- Rear wall of a wide drawer box that holds up to 10 kg of cables and remote controls.
- Box sides: 871 mm apart inside, 15 mm thick and 200 mm high. They can take grooves 6 mm deep, cut to suit the back's thickness.
- Drawer bottom: 6 mm sheet, its top face 18 mm above the lower edge of the sides. It slides in from the rear after the box is glued, and is then fixed to this part from below with 3 mm screws that stand 14 mm out of it.
- Load: about 50 N hangs from this wall through the bottom.
- Homes at 30 to 65% humidity.
- 300 a year.

Since the bottom must slide in last, this wall stops above it. It is 182 mm high, from the sheet's top face to the top of the sides, and the sheet passes underneath.

It is acacia with the grain lengthwise, 883 mm long: the 871 mm between the sides plus 6 mm in each groove. The grooves hold it square while the glue sets.

The thickness is 18 mm because the bottom's screws enter its lower edge. On the centreline, a 3 mm screw then has 7.5 mm of wood on either side. Four pilot holes, 2.1 mm across and 16 mm deep, lie 240 mm apart. They share the 50 N, about 12 N each.

The part in CadQuery (millimetres):

```python
"""Drawer back, lying on its front face: Y runs up from its lower edge, which is 18 mm above that of the sides."""

import cadquery as cq

WIDTH = 1500
T = 24
HOUSING = 6  # depth of the grooves in the drawer sides
INNER_W = WIDTH - 2 * T
BORDER = 26
DIVIDER = 19
SHEET = 6  # drawer bottom
OPEN_X = INNER_W / 2 - BORDER
BAY = (2 * OPEN_X - 2 * DIVIDER) / 3
PILOT = {3: 2.1, 4: 2.8}
PILOT_DEPTH = 16
OPENING = 2 * BAY + DIVIDER
SIDE_ROOM = 13  # the standard 12.7 slide takes 12.7 to 13.5, which leaves the wood room to swell
WALL = 15
END_T = 18
WALL_H = 200
UNDER = 12  # room under the bottom
BOX_W = OPENING - 2 * (SIDE_ROOM + WALL)
END_H = WALL_H - UNDER - SHEET
BASE_SCREWS = [240 * (i - 1.5) for i in range(4)]

end = (
    cq.Workplane("XY")
    .box(BOX_W + 2 * HOUSING, END_H, END_T, centered=(True, False, False))
    # Pilot holes in the edge that faces along Y.
    .faces("<Y")
    .workplane(origin=(0, 0, END_T / 2))
    .pushPoints([(x, 0) for x in BASE_SCREWS])
    .hole(PILOT[3], PILOT_DEPTH)
)

result = end
```
